Job: hold up the forward end of a boat's winch. A 16 mm square aluminium bar runs across the boat with its underside 131 mm above a plywood deck. Your part stands between the two.

Interfaces, from the boat's middle: M4 screws come down through the bar at ±66 mm, and M4 screws come up through the deck at ±66 mm, on the same upright line. Fore and aft, the deck has a strip only 37 mm long here between two openings.

The winch's line hangs down near the stern. With the line snagged and pulling aft, the bar lifts with up to 110 N in all. A line led to one side adds about 35 N sideways at the top. Fore-and-aft pull goes into the winch's other feet.

Outdoors, wet, some sun. Five a year.

The bar mostly pulls upward, so the part is two posts in tension with bracing between them. The posts are 12 mm square at ±66 mm, in line with the screws above and below, so the lift passes straight through.

Two bare posts would bend under the 35 N sideways. A 6 mm tie at 87 mm height, one diagonal above it, a vee below and a foot bar turn the frame into triangles, where that force runs along the struts.

I print it in PETG lying flat, 12 mm thick. The layers then run along posts and struts, and the lift never tries to peel them apart. It also needs no supports.

Each post end takes an M4 threaded insert in a 5 mm hole. That is the posts' weakest section, with 124 mm² left. Half the lift is 55 N, and the 35 N sideways, 131 mm up on posts 132 mm apart, adds another 35 N to one post: 90 N gives about 0.7 MPa. Even with the whole lift on that post it would be 1.2 MPa. So stiffness and room for the inserts set the size, not strength.

The model, in FreeCAD:

```python
"""Trestle, lying flat as printed: x runs to port from the boat's middle, y up from the deck, z ahead from the after face."""

import math

import FreeCAD as App
import Part
from FreeCAD import Vector

SHEER = 300  # hull tops above the boat's zero level, under its thrusters
BEAM = 20
DECK_THICK = 8
DECK_TOP = SHEER + BEAM + DECK_THICK
BAR, BAR_AT = 16, (541, 467)
POST_Y = 66
POST = 12
TRESTLE_TIE = 87


def outline(corners):
    """A face through corners (x, y), or (x, y, radius) where one is rounded."""
    points = [Vector(c[0], c[1], 0) for c in corners]
    bends = []
    for i, corner in enumerate(corners):
        p = points[i]
        if len(corner) == 2:
            bends.append([p])
            continue
        radius = corner[2]
        a = (points[i - 1] - p).normalize()
        b = (points[(i + 1) % len(points)] - p).normalize()
        half = a.getAngle(b) / 2
        reach = radius / math.tan(half)
        middle = p + (a + b).normalize() * (radius / math.sin(half) - radius)
        bends.append([p + a * reach, middle, p + b * reach])
    edges = []
    for i, bend in enumerate(bends):
        edges.append(Part.LineSegment(bends[i - 1][-1], bend[0]).toShape())
        if len(bend) == 3:
            edges.append(Part.Arc(*bend).toShape())
    return Part.Face(Part.Wire(edges))


def pad(face, z0, z1):
    """Extrudes a face drawn in XY from z0 to z1."""
    return face.translated(Vector(0, 0, z0)).extrude(Vector(0, 0, z1 - z0))


def hole(d, y0, y1, at):
    """A drill along y from y0 to y1, at (x, z)."""
    return Part.makeCylinder(d / 2, y1 - y0, Vector(at[0], y0, at[1]), Vector(0, 1, 0))


high, inner = BAR_AT[1] - BAR / 2 - DECK_TOP, POST_Y - POST / 2
side_x = POST_Y + POST / 2
trestle = pad(outline([(-side_x, 0, 1), (side_x, 0, 1), (side_x, high, 1), (-side_x, high, 1)]), 0, POST)

cuts = [
    pad(outline([(-inner, high), (-inner, TRESTLE_TIE + 13, 3), (30, high)]), 0, POST),
    pad(outline([(-52, TRESTLE_TIE + 3, 1), (inner, TRESTLE_TIE + 3, 3), (inner, high - 4, 3)]), 0, POST),
    pad(outline([(-inner, TRESTLE_TIE - 3, 2), (0, POST, 4), (inner, TRESTLE_TIE - 3, 2)]), 0, POST),
]
for side in (-1, 1):
    cuts.append(pad(outline([(side * inner, 8, 3), (side * inner, TRESTLE_TIE - 20, 2), (side * 12, 8, 2)]), 0, POST))
ends = [(x, POST / 2) for x in (-POST_Y, POST_Y)]
for end in ends:
    cuts.append(hole(5, 0, 10, end))
    cuts.append(hole(5, high - 11, high, end))

for cut in cuts:
    trestle = trestle.cut(cut)

result = trestle.removeSplitter()
Part.show(result)
```
